- Connects one lead of a car blower to a motor terminal. Two per blower: 400,000 a year.
- Current: 18.6 A steady, about 25 A at the car's highest voltage. Vibration, damp, up to 70 °C.
- Datum: the housing's front stop as x 0, positive toward the wire; height from this part's underside.
- Terminal: blade 6.3 x 0.8, reaching x 6.8, underside at about height 0.3.
- Housing: cavity 8.2 wide, 3.3 high above the datum, 26.8 long. The stop has a slot below the blade, 5.1 wide. A barb in the floor, 3.2 wide, from x 7.5 to 10.1, rises to 0.6 and must lock this part.
- Wire: 2 mm² strands in 2.5 mm insulation; grip both.

It must be a spring and a conductor in one, so I stamp it from 0.4 mm C260 brass and tin it against damp. Two ears, 5.5 mm long, roll over the blade. Their gap to the floor is 0.15 mm less than the blade's thickness, which gives an estimated 17 N from each. The ears are ramped toward the mouth and the floor ends in a lip flared by 22°, so the blade finds its way in. The lip hangs in the slot of the housing's stop.

A window in the floor, 3.6 mm wide, takes the housing's barb. Behind it two pairs of wings close on the wire: 4 mm long on the strands, 3 mm on the insulation, so the strands don't carry the vibration.

The weak spot is the tail, 3 x 0.4 mm. At 18.6 A it carries 15.5 A/mm², so temperature rise has to be tested.

CAD program (CadQuery, mm):

```python
"""Female contact."""

import math
import cadquery as cq

TAB_W = 6.3
TAB_T = 0.8
FEMALE_T, EAR_L, EAR_BITE, EAR_RAMP, LIP_W = 0.4, 5.5, 0.15, (2, 0.4), 4.5  # each ear presses with 17 N
TAIL_W, CRIMP_GAP, CRIMPS = 3, 1.5, ((4, 0.8), (3, 1.15))  # length and inside radius of the wings on the strands, and on the insulation
BARB_W = 3.2
BARB_L = 2.6
BODY_L = 11.5
BARB_X = 7.5


def slab(x0, x1, width):
    """A flat piece of the sheet from x0 to x1."""
    return cq.Workplane("XY", origin=((x0 + x1) / 2, 0, 0)).rect(x1 - x0, width).extrude(FEMALE_T)


def crimp_x(k):
    """The middle of the wings on the strands (0), or on the insulation (1)."""
    return BODY_L + CRIMP_GAP * (k + 1) + k * CRIMPS[0][0] + CRIMPS[k][0] / 2


def lip():
    """A flared lip at the mouth."""
    t, angle = FEMALE_T, math.radians(22)
    s, c = math.sin(angle), math.cos(angle)
    return (
        cq.Workplane("XZ")
        .moveTo(t, 0)
        .lineTo(0, 0)
        .tangentArcPoint((-t * s, t * c - t), relative=False)
        .line(-t * c, -t * s)
        .line(-t * s, t * c)
        .lineTo(-2 * t * s, 2 * t * c - t)
        .tangentArcPoint((0, t), relative=False)
        .lineTo(t, t)
        .close()
        .extrude(LIP_W / 2, both=True)
    )


def ears():
    """Ears, closer to the floor than the blade is thick, and ramped toward the mouth."""
    t, (run, ramp) = FEMALE_T, EAR_RAMP
    root = TAB_W / 2
    outer = root + 2 * t
    top = 4 * t  # where the wall goes over into the curl
    tip = t + TAB_T - EAR_BITE
    ear = (
        cq.Workplane("YZ")
        .lineTo(root, 0)
        .tangentArcPoint((outer, 2 * t), relative=False)
        .lineTo(outer, top)
        .tangentArcPoint((outer - 8 * t, top), relative=False)
        .lineTo(outer - 8 * t, tip)
        .lineTo(outer - 7 * t, tip)
        .lineTo(outer - 7 * t, top)
        .tangentArcPoint((outer - t, top), relative=False)
        .lineTo(outer - t, 2 * t)
        .tangentArcPoint((root, t), relative=False)
        .lineTo(0, t)
        .close()
        .extrude(EAR_L)
    )
    ramps = (
        cq.Workplane("XZ")
        .polyline([(0, tip), (run, tip), (0, tip + ramp)])
        .close()
        .extrude(TAB_W / 4, both=True)
    )
    return ear.mirror("XZ", union=True).cut(ramps)


def wings(k):
    """A pair of crimp wings, drawn as rolled; the crimping tool closes them further on the wire."""
    t, (length, radius) = FEMALE_T, CRIMPS[k]
    root, end, top = TAIL_W / 2, 0.2, 2 * (radius + t)
    wing = (
        cq.Workplane("YZ", origin=(crimp_x(k) - length / 2, 0, 0))
        .lineTo(root, 0)
        .tangentArcPoint((root, top), relative=False)
        .lineTo(end, top)
        .lineTo(end, top - t)
        .lineTo(root, top - t)
        .tangentArcPoint((root, t), relative=False)
        .lineTo(0, t)
        .close()
        .extrude(length)
    )
    return wing.mirror("XZ", union=True)


# A crimp contact, with x from its front stop to the wire; the housing's barb drops into the window in its floor.
result = (
    slab(0, BODY_L, TAB_W)
    .union(slab(EAR_L + 2 * FEMALE_T, BODY_L, TAB_W + 1.5).edges("|Z").fillet(0.5))
    .union(slab(BODY_L, crimp_x(1) + CRIMPS[1][0] / 2, TAIL_W))
    .cut(slab(BARB_X - 0.2, BARB_X + BARB_L + 0.2, BARB_W + 0.4))
    .union(lip())
    .union(ears())
    .union(wings(0))
    .union(wings(1))
)
```
